A servo motor's first reduction, 5:1, needs its large wheel. The motor reverses all the time, so the wheel should be easy to spin up. Datum: the wheel's axis, with z = 0 on the deck below; mm.

- Motor pinion: brass, 10 teeth, module 0.3, profile shift +0.3, axis 9 away, z 0 to 1.8.
- Carried on: a bronze pinion with 13 stub teeth, Ø4.24 over their tips, from z 0.4 to a shoulder at 1.4. It enters from above and must turn with the wheel.
- Next wheel above: underside at z 1.85, with up to 0.3 of float between the two.
- Housing walls: 7.85 from the axis on the motor's side, 7.95 on the other. On the motor's side the housing also overhangs the wheel's rim; the overhang begins 5.8 from the axis, with its underside at z 1.8.
- Torque 0.033 N m at overload; 6,400 rpm running free, in grease.
- Quantity: 3,000 a year.

Ten teeth at 5:1 mean 50 on this wheel, and a shift of −0.3 keeps the centres at 9 mm. The tip circle is 15.42 mm, which leaves 0.14 mm to the nearer wall.

The tooth force is only 0.033 / 0.0075 = 4.4 N. Aluminium 7075-T6 carries that on a 1.0 mm face, with about a third of brass's mass to spin up. The thickness also keeps 0.45 mm to the next wheel and 0.4 mm to the housing's overhang, both more than the 0.3 mm of float.

The blank is turned and reamed from bar, then hobbed on its own hole so that the teeth run true to it.

That hole is plain and round, 4.2 mm. The bronze stub teeth are 0.04 mm larger and bite into the wheel like a knurl, at any angle. 7075-T6 is about as hard as drawn bronze, so the bite is shallow and the teeth give a little too. But the torque is only 0.033 / 0.0021 = 16 N at the hole, and a squeeze of nearly 1% holds that many times over by friction alone. A 0.15 mm countersink on top leads them in.

The part in build123d (millimetres):

```python
"""First wheel. Its pinion's stub teeth bite into the round hole like a knurl, at any angle.
Here z = 0 is the wheel's underside, 0.4 above the deck."""

import math
from build123d import *

EDGE_BREAK = 0.15
PRESSURE_ANGLE = 20
FIRST_WHEEL = (0.3, 50, -0.3, 0.02)
FIRST_STUB = (4.2, 0.04)
FIRST_WHEEL_T = 1.0
UP = (Align.CENTER, Align.CENTER, Align.MIN)


def polar(radius, angle):
    return radius * math.cos(angle), radius * math.sin(angle)


def tip_d(gear):
    module, teeth, shift, _ = gear
    return module * (teeth + 2 + 2 * shift)


def root_d(gear):
    module, teeth, shift, _ = gear
    return module * (teeth - 2.5 + 2 * shift)


def flank(gear, outside_d):
    """Three points up an involute flank, as (radius, angle from the tooth's middle)."""
    module, teeth, shift, thinning = gear
    alpha = math.radians(PRESSURE_ANGLE)
    base = module * teeth / 2 * math.cos(alpha)
    at_base = (math.pi / 2 + 2 * shift * math.tan(alpha) - thinning / module) / teeth + math.tan(alpha) - alpha
    low, high = max(base, root_d(gear) / 2), outside_d / 2
    rolls = [(r, math.acos(base / r)) for r in (low, (low + high) / 2, high)]
    return [(r, at_base - math.tan(roll) + roll) for r, roll in rolls]


def tooth_gaps(gear):
    """All gaps of a gear whose first tooth lies on +x."""
    teeth, root = gear[1], root_d(gear) / 2
    side = [(r, math.pi / teeth - half) for r, half in flank(gear, tip_d(gear) + 0.02)]
    left, right = [polar(r, a) for r, a in side], [polar(r, -a) for r, a in side]
    with BuildSketch() as gap:
        with BuildLine():
            ThreePointArc(*left)
            Polyline(left[2], (side[2][0] + 0.3, 0), right[2])
            ThreePointArc(*right)
            if side[0][0] > root:
                Polyline(left[0], polar(root, side[0][1] * 0.7), polar(root, -side[0][1] * 0.7), right[0])
            else:
                Line(left[0], right[0])
        make_face()
    with BuildSketch() as gaps:
        with PolarLocations(0, teeth, start_angle=180 / teeth):
            add(gap.sketch)
    return gaps.sketch


with BuildPart() as wheel:
    Cylinder(tip_d(FIRST_WHEEL) / 2, FIRST_WHEEL_T, align=UP)
    extrude(tooth_gaps(FIRST_WHEEL), amount=FIRST_WHEEL_T, mode=Mode.SUBTRACT)
    with Locations((0, 0, FIRST_WHEEL_T)):
        CounterSinkHole(FIRST_STUB[0] / 2, FIRST_STUB[0] / 2 + EDGE_BREAK, counter_sink_angle=90)

result = wheel.part
```
